This slewing frame joins a robot's base to its shoulder; take x forward, y left and z up from the slewing axis at the floor. Below, it sits on a reducer's 250 mm flange at z 230 (body 200 mm, ten M12 on a 226 mm circle), holds a 63 mm cable tube on the axis between z 281 and 310, and carries a 38 mm stop peg at x 181 that takes 20 kN at z 167; a motor stands at x −120, z 335, and an identical one lies on the shoulder axis (x 150, z 445) at y 22, both with 110 mm pilots and four M8 on 145 mm, opposite a reducer at y −67 (body 164 mm, sixteen M8 on 182 mm, peak 3,060 N m). Both gear sets run in oil, the arm's buffers strike with up to 27 kN at y −102, near x 148, z 296 and x 50, z 340, a cable shelf hangs at x 45, y −158, z 242, and 1,500 frames are made a year.

Two oil rooms, two motors and heavy stop blows call for a closed, tough casting. Ductile iron takes the blows better than grey iron, and sand casting with two cores forms both rooms.

The mould parts at y = 0, along the slewing axis and square to the shoulder axis, so the shoulder drum and the skirt draw freely. The drum is 218 mm across with a wall of about 14 mm round its oil room. A post under it widens into a chin that holds a sump, with the drain at its floor, and the peg's socket.

The socket is 37 to 52 mm deep under the sloping chin, because the peg's force acts some 93 mm below its mouth and tries to lever it out. A cross screw only keeps the peg from dropping.

A solid block under the shoulder reducer has two faces, each set to lie flat on its buffer when the arm arrives. A lug on top is meant for the hoist. At some 14 mm above the drum it can't hold a sling, so it has an M12 thread for an eye bolt, 22 mm deep at x 134, y 0, under a 32 mm spot face at z 566, where the drill stays over 5 mm clear of the oil room. An M12 eye bolt bears 340 kg straight up and 240 kg at up to 45°. The casting weighs 48 kg and hangs some 16° askew, because its centre of mass lies 83 mm behind the eye. The whole robot, at 284 kg, must not hang from it.

The part in FreeCAD (millimetres):

```python
"""Frame."""

import math
import FreeCAD as App
import Part
from FreeCAD import Vector

SHOULDER_X, SHOULDER_Z = 150, 445  # axis 2, from axis 1 and the floor
AXIS_2 = (SHOULDER_X, SHOULDER_Z)
CENTRE = (0, 0)
DRAFT = 1.5
STOCK = 3  # on machined faces of castings
LEAD_IN = 0.5  # chamfer of seats and turned edges
PITCH = {3: 0.5, 4: 0.7, 5: 0.8, 6: 1, 8: 1.25, 10: 1.5, 12: 1.75, 16: 2}
PLUG_D = 10
PLUG_COLLAR = 14
MARK_W = 4  # an axis stands at zero when its two notches are in line
MOTOR_L = {"pilot": 110, "circle": 145}
REDUCER_1 = {"body": 200, "flange_to": 46, "case_circle": 226, "case_count": 10}
REDUCER_2 = {"body": 164, "flange_to": 66, "case_circle": 182, "case_count": 16}
NECK_Z = 184
SKIRT_R, SKIRT_Z, FRAME_DECK, TUBE_BOSS_Z, GEAR_ROOM_Z = 160, 190, 297, 310, 281
MOTOR_1_X, MOTOR_1_Z = -120, 335
SHOULDER_R, MOTOR_2_Y, SHOULDER_LEFT = 109, 22, 33
CHIN_X, CHIN_Z = 247, 287
PEG_X = 181
PEG_D = 38
PEG_MOUTH = 252
PEG_TOP = 304
PEG_SCREW_X = 217
PEG_SCREW_Z = 297
CABLE_TUBE_SEAT = 63
SHELF_Y = -158
SHELF_AT = (45, 242)
SHELF_SPAN = 16
HUB_Y = -133
BUFFER = (28, 40, 20)
LUG_FRONT = (40, 136)
LUG_REAR = (-72, 112)
BUFFER_ANGLES, BLOCK_Y = (157, -97), -113  # there they meet the block on the frame
X, Y, Z = Vector(1, 0, 0), Vector(0, 1, 0), Vector(0, 0, 1)
WAYS = {"+X": (X, Y), "-X": (-X, Y), "+Y": (Y, X), "-Y": (-Y, X), "+Z": (Z, X), "-Z": (-Z, X)}  # normal, own x


def point(way, level, spot=CENTRE):
    """The point at level on the way's axis; spot gives the two other coordinates."""
    k = "XYZ".index(way[1])
    return Vector(*spot[:k], level, *spot[k:])


def on(way, level, spot=CENTRE, turn=0):
    """The matrix of a place whose z points that way."""
    normal, own_x = WAYS[way]
    rotation = App.Rotation(own_x, normal.cross(own_x), normal, "ZXY") * App.Rotation(Z, turn)
    return App.Placement(point(way, level, spot), rotation).toMatrix()


def polar(radius, angle, centre=CENTRE):
    return centre[0] + radius * math.cos(math.radians(angle)), centre[1] + radius * math.sin(math.radians(angle))


def ring(diameter, count, start=0, centre=CENTRE):
    return [polar(diameter / 2, start + 360 * k / count, centre) for k in range(count)]


def pair(span, centre=CENTRE, angle=0):
    return ring(span, 2, angle, centre)


def motor_bolts(motor, centre=CENTRE):
    return ring(motor["circle"], 4, 45, centre)


def case_bolts(reducer, centre=CENTRE):
    return ring(reducer["case_circle"], reducer["case_count"], 180 / reducer["case_count"], centre)


def side(y):
    """The plane at y, with profile coordinates x and z."""
    return lambda u, v: Vector(u, y, v)


def across(x):
    """The plane at x, with profile coordinates y and z."""
    return lambda u, v: Vector(x, u, v)


def level(z):
    return lambda u, v: Vector(u, v, z)


def outline(plane, corners, inset=0):
    """A closed wire on the plane through corners (x, y) or (x, y, radius), moved inwards by inset."""
    points = [Vector(c[0], c[1], 0) for c in corners]
    radii = [c[2] if len(c) == 3 else 0 for c in corners]
    if sum(a.x * b.y - b.x * a.y for a, b in zip(points, points[1:] + points[:1])) < 0:
        points.reverse()
        radii.reverse()
    ways = [(b - a).normalize() for a, b in zip(points, points[1:] + points[:1])]
    bends = []
    for p, radius, u, v in zip(points, radii, ways[-1:] + ways[:-1], ways):
        angle = math.atan2(u.cross(v).z, u.dot(v))
        p = p + Vector(-u.y - v.y, u.x + v.x, 0) * (inset / (1 + u.dot(v)))
        if radius:
            radius -= math.copysign(1, angle) * inset
            half = abs(angle) / 2
            reach = radius * math.tan(half)
            middle = p + (v - u).normalize() * (radius / math.cos(half) - radius)
            bend = [p - u * reach, middle, p + v * reach]
        else:
            bend = [p]
        bends.append([plane(q.x, q.y) for q in bend])
    edges = []
    for bend, following in zip(bends, bends[1:] + bends[:1]):
        if len(bend) == 3:
            edges.append(Part.Arc(*bend).toShape())
        if bend[-1].distanceToPoint(following[0]) > 1e-6:
            edges.append(Part.LineSegment(bend[-1], following[0]).toShape())
    return Part.Wire(edges)


def oblong(x0, x1, y0, y1, radius=0):
    return [(x, y, radius) for x, y in ((x0, y0), (x1, y0), (x1, y1), (x0, y1))]


def revolved(profile):
    """A solid about z from corners (radius, z) or (radius, z, fillet)."""
    return Part.Face(outline(side(0), profile)).revolve(Vector(0, 0, 0), Z, 360)


def lofted(wires):
    return Part.makeLoft(wires, True, True)


def drafted(y, corners, ahead, behind=0, draft=DRAFT):
    """A prism that narrows from the outline at y both ways: ahead along -y, and behind."""
    slope = math.tan(math.radians(draft))
    return lofted([outline(side(y + step), corners, abs(step) * slope) for step in sorted({-ahead, 0, behind})])


def fused(parts):
    solid = parts[0]
    for part in parts[1:]:
        solid = solid.fuse(part)
    return solid.removeSplitter()


def room(size, depth, over=0):
    """The room that a face or pocket takes, with its mouth on z = 0. size: a diameter, or (length, width, corner radius)."""
    if isinstance(size, tuple):
        length, width, radius = size
        corners = oblong(-length / 2, length / 2, -width / 2, width / 2, radius)
        return Part.Face(outline(level(-depth), corners)).extrude(Vector(0, 0, depth + over))
    return Part.makeCylinder(size / 2, depth + over, Vector(0, 0, -depth))


def placed(shape, way, level, spots):
    return [shape.transformed(on(way, level, spot)) for spot in spots]


def faced(way, level, spots, size, stock=STOCK):
    """A face at level."""
    return "face", placed(room(size, stock, 0.5), way, level + (stock if way[0] == "+" else -stock), spots)


def pocket(way, level, spots, size, depth):
    return "pocket", placed(room(size, depth), way, level, spots)


def seat(way, level, spots, d, depth):
    """An H7 bore with a lead-in."""
    r = d / 2
    bore = revolved([(0, 0), (r + LEAD_IN, 0), (r, -LEAD_IN), (r, -depth), (0, -depth)])
    return "pocket", placed(bore, way, level, spots)


def zero_notch(way, level, spot, size, depth):
    return pocket(way, level, [spot], (*size, MARK_W / 2 - 0.1), depth)


def drill_point(d):
    return d / 2 * math.tan(math.radians(20))


def drilled(way, level, spots, d, depth):
    hole = revolved([(0, 0), (d / 2, 0), (d / 2, -depth), (0, -depth - drill_point(d))])
    return "drill", placed(hole, way, level, spots)


def sunk(way, level, spots, d, depth):
    """A counterbore or spot face."""
    return "sink", placed(room(d, depth), way, level, spots)


def tapped(way, level, spots, d, depth, pitch=0):
    pitch = pitch or PITCH[d]
    # Diameter and depth of the drilled hole under the thread
    core, bottom = round(d - pitch + 0.01, 1), depth + 3 * pitch
    hole = revolved([(0, 0), (d / 2, 0), (d / 2, -depth), (core / 2, -depth), (core / 2, -bottom), (0, -bottom - drill_point(core))])
    return "drill", placed(hole, way, level, spots)


def oil_port(way, level, spot, wall, stock=5):
    mouth = level + (stock if way[0] == "+" else -stock)
    return sunk(way, mouth, [spot], PLUG_COLLAR + 4, stock), tapped(way, level, [spot], PLUG_D, wall, 1)


def machine(shape, cuts):
    """Takes the features off the shape."""
    for stage in ("face", "pocket", "sink", "drill"):
        rooms = [solid for kind, solids in cuts if kind == stage for solid in solids]
        shape = shape.cut(rooms).removeSplitter()
    return shape


REDUCER_1_SEAT = NECK_Z + REDUCER_1["flange_to"]
SHOULDER_RIGHT = HUB_Y + REDUCER_2["flange_to"]
MOTOR_1_AT = (MOTOR_1_X, 0)
FRAME_PLUG = ("-X", -185, (0, 300))
SHOULDER_FILLER = ("+Y", MOTOR_2_Y, polar(81, 27, AXIS_2))  # it sets the oil level, and leaves air for the oil to swell into
SHOULDER_DRAIN = ("+Y", 48, (135, 306))  # at the floor of the sump in the chin
LIFTING_EYE = ("+Z", 566, [(134, 0)])  # on the lifting lug, clear of the oil room; it bears the frame, not the whole robot


def chin_section(z, back, front, right, left, nose_right, nose_left):
    """A level section of the post under the shoulder drum."""
    knee = front - 22
    return outline(level(z), [(back - 2, 0), (back, right, 6), (knee - 55, right + 2, 20), (knee, nose_right - 14, 4), (front - 1.5, nose_right, 4), (front, 0),
                              (front - 1.5, nose_left, 4), (knee - 55, left - 2, 20), (back, left, 6)])


CHIN_ROWS = [(240, 56, CHIN_X - 3, -92, 78, -50, 60), (CHIN_Z, 56, CHIN_X, -80, 64, -46, 50), (352, 56, CHIN_X + 4, -58, 32, -36, 30), (425, 56, CHIN_X + 8, -54, 31, -30, 29)]


def buffer_face(seat_, out, angle):
    """The inner and the outer edge of the face of a buffer of axis 2, with the arm at that angle."""
    edges = [(seat_[0] + out * BUFFER[2], seat_[1] + way * BUFFER[1] / 2) for way in (-1, 1)]
    return [polar(math.hypot(x, z), math.degrees(math.atan2(z, x)) - angle, AXIS_2) for x, z in edges]


def stop_block():
    """Under the reducer of axis 2."""
    front, rear = buffer_face(LUG_FRONT, 1, BUFFER_ANGLES[0]), buffer_face(LUG_REAR, -1, BUFFER_ANGLES[1])
    heel = tuple(inner + 0.85 * (outer - inner) for inner, outer in zip(*rear))  # clear of the cable tube
    return drafted(BLOCK_Y, [(heel[0], 262), heel, rear[0], (82, 306), *front, (112, 262)], 0, -BLOCK_Y, -DRAFT)


def frame_skin():
    post = lofted([chin_section(*row) for row in CHIN_ROWS])
    post = post.common(drafted(0, [(30, 244), (140, 244), (CHIN_X + 20, CHIN_Z + 6), (CHIN_X + 20, 440), (30, 440)], 100, 100))
    pedestal = lofted([outline(level(z), [(back - 2, 0), (back, -68, 16), (-54, -68, 16), (-52, 0), (-54, 68, 16), (back, 68, 16)])
                       for z, back in ((226, -138), (252, -186), (MOTOR_1_Z + 6, -186))])
    pedestal = pedestal.common(drafted(0, oblong(-200, -40, 200, MOTOR_1_Z + STOCK + 1), 70, 70))
    right, left = SHOULDER_RIGHT - STOCK, SHOULDER_LEFT
    drum = revolved([(0, right), (SHOULDER_R - 2, right), (SHOULDER_R, 0), (SHOULDER_R - 1, left, 5), (0, left)])
    return fused([
        revolved([(0, SKIRT_Z - 20), (120, SKIRT_Z - 6), (SKIRT_R, SKIRT_Z - 2), (SKIRT_R, 203, 2), (SKIRT_R - 4, 207, 2), (SKIRT_R - 6, 266, 20), (122, 290, 30), (0, FRAME_DECK + 5)]),
        pedestal,
        post,
        drum.transformed(on("+Y", 0, AXIS_2, 90)),
        drafted(0, [(96, 520), (108, 568, 4), (160, 568, 4), (164, 560), (176, 559, 3), (184, 520)], 46, 22, 3),  # lifting lug
        stop_block(),
        drafted(-110, oblong(SHELF_AT[0] - 19, SHELF_AT[0] + 19, SHELF_AT[1] - 13, SHELF_AT[1] + 13, 6), STOCK - 110 - SHELF_Y, draft=3),
        revolved([(0, GEAR_ROOM_Z), (43, GEAR_ROOM_Z), (43, TUBE_BOSS_Z - 1), (0, TUBE_BOSS_Z + 1)]),
    ])


def frame_rooms():
    """The gear room of axis 1 with the well of motor 1, and the oil room of axis 2"""
    gear_room = revolved([(0, SKIRT_Z - 21), (124, SKIRT_Z - 21), (124, REDUCER_1_SEAT - STOCK, 3), (97, REDUCER_1_SEAT - STOCK), (97, 259), (140, 259, 4), (112, GEAR_ROOM_Z, 20), (40, GEAR_ROOM_Z),
                          (38, GEAR_ROOM_Z - 2), (28, GEAR_ROOM_Z - 2), (28, TUBE_BOSS_Z + 6), (0, TUBE_BOSS_Z + 6)])
    well = revolved([(0, 247), (29, 247, 3), (29, 265), (52, 268, 5), (52, MOTOR_1_Z + 6), (0, MOTOR_1_Z + 6)])
    recess = Part.Face(outline(side(-52), [(70, 263), (144, 263, 5), (148, 288, 5), (70, 288, 5)])).extrude(Vector(0, 104, 0))
    lower = fused([gear_room, well.translated(Vector(*MOTOR_1_AT, 0)), recess])

    right = SHOULDER_RIGHT - STOCK
    oil_room = revolved([(0, right), (79, right), (79, right + 31), (95, right + 36, 5), (95, -12, 5), (84, -4), (52, 0), (52, MOTOR_2_Y + STOCK), (86, MOTOR_2_Y + STOCK), (87, SHOULDER_LEFT), (0, SHOULDER_LEFT)])
    sump = lofted([outline(level(z), oblong(70, 224, a, b, 10)) for z, a, b in ((300, -46, 36), (352, -37, 14), (385, -33, -6))])
    upper = fused([oil_room.transformed(on("+Y", 0, AXIS_2, 90)), sump])
    peg_boss = revolved([(0, CHIN_Z), (34, CHIN_Z), (27, PEG_TOP + 10, 6), (0, PEG_TOP + 10)]).translated(Vector(PEG_X, 0, 0))
    screw_boss = Part.Face(outline(across(PEG_X), oblong(-13, 13, CHIN_Z, PEG_SCREW_Z + 13, 6))).extrude(Vector(CHIN_X - PEG_X, 0, 0))
    upper = upper.cut(peg_boss).cut(screw_boss).removeSplitter()
    return [lower, upper]


FRAME_CUTS = [
    faced("-Z", SKIRT_Z, [CENTRE], 2 * SKIRT_R + 12, 6),  # skirt rim
    pocket("-Z", SKIRT_Z, [CENTRE], 254, REDUCER_1_SEAT - SKIRT_Z - STOCK),  # room for the reducer's flange
    pocket("-Z", REDUCER_1_SEAT - STOCK, [CENTRE], 254, STOCK),  # reducer face
    seat("-Z", REDUCER_1_SEAT, [CENTRE], REDUCER_1["body"], 30),  # reducer pilot
    pocket("-Z", GEAR_ROOM_Z - 3, [CENTRE], 70, 3),  # cable tube shoulder
    seat("-Z", GEAR_ROOM_Z, [CENTRE], CABLE_TUBE_SEAT, TUBE_BOSS_Z - GEAR_ROOM_Z + 2),  # cable tube seat
    tapped("-Z", REDUCER_1_SEAT, case_bolts(REDUCER_1), 12, 19),  # reducer screws
    sunk("-Z", PEG_MOUTH - 4, [(PEG_X, 0)], PEG_D, PEG_TOP - PEG_MOUTH + 4),  # peg socket
    faced("+Z", MOTOR_1_Z, [MOTOR_1_AT], (164, 164, 32), STOCK + 1),  # motor 1 face
    seat("+Z", MOTOR_1_Z, [MOTOR_1_AT], MOTOR_L["pilot"], 7),  # motor 1 pilot
    tapped("+Z", MOTOR_1_Z, motor_bolts(MOTOR_L, MOTOR_1_AT), 8, 14),  # motor 1 screws
    faced("-Y", SHOULDER_RIGHT, [AXIS_2], 2 * SHOULDER_R),  # reducer 2 face
    seat("-Y", SHOULDER_RIGHT, [AXIS_2], REDUCER_2["body"], 20),  # reducer 2 pilot
    tapped("-Y", SHOULDER_RIGHT, case_bolts(REDUCER_2, AXIS_2), 8, 18),  # reducer 2 screws
    faced("-Y", SHELF_Y, [SHELF_AT], (46, 36, 11)),  # harness shelf pad
    tapped("-Y", SHELF_Y, pair(SHELF_SPAN, SHELF_AT), 6, 12),  # harness shelf screws
    pocket("-Y", -150, [(80, 218)], (22, 15, 3.2), 25),  # zero mark window
    zero_notch("-Y", SHOULDER_RIGHT, (SHOULDER_X, SHOULDER_Z + SHOULDER_R), (MARK_W, 12), 4),
    faced("+Y", MOTOR_2_Y, [AXIS_2], 180, SHOULDER_LEFT - MOTOR_2_Y),  # motor 2 face
    seat("+Y", MOTOR_2_Y, [AXIS_2], MOTOR_L["pilot"], 7),  # motor 2 pilot
    tapped("+Y", MOTOR_2_Y, motor_bolts(MOTOR_L, AXIS_2), 8, 14),  # motor 2 screws
    pocket("+X", CHIN_X + 5, [(0, 308)], (22, 32, 4.2), 16),  # calibration window
    sunk("+X", CHIN_X + 5, [(0, PEG_SCREW_Z)], 11, CHIN_X + 5 - PEG_SCREW_X),  # peg screw's head
    tapped("+X", PEG_SCREW_X, [(0, PEG_SCREW_Z)], 6, PEG_SCREW_X - PEG_X - PEG_D / 2 + 3),  # peg screw
    drilled("+X", CHIN_X + 1, [(-36, CHIN_Z + 6)], 5, 10),  # calibration pin hole
    tapped(*SHOULDER_FILLER[:2], [SHOULDER_FILLER[2]], PLUG_D, 12, 1),  # oil filler
    drilled(*SHOULDER_FILLER[:2], [SHOULDER_FILLER[2]], 8, 28),  # oil way
    *oil_port(*SHOULDER_DRAIN, 17, stock=12),
    *oil_port(*FRAME_PLUG, 16),
    faced(*LIFTING_EYE, 32),  # eye bolt face
    tapped(*LIFTING_EYE, 12, 22),  # eye bolt
]


frame = frame_skin().cut(frame_rooms()).removeSplitter()
result = machine(frame, FRAME_CUTS)
Part.show(result)
```
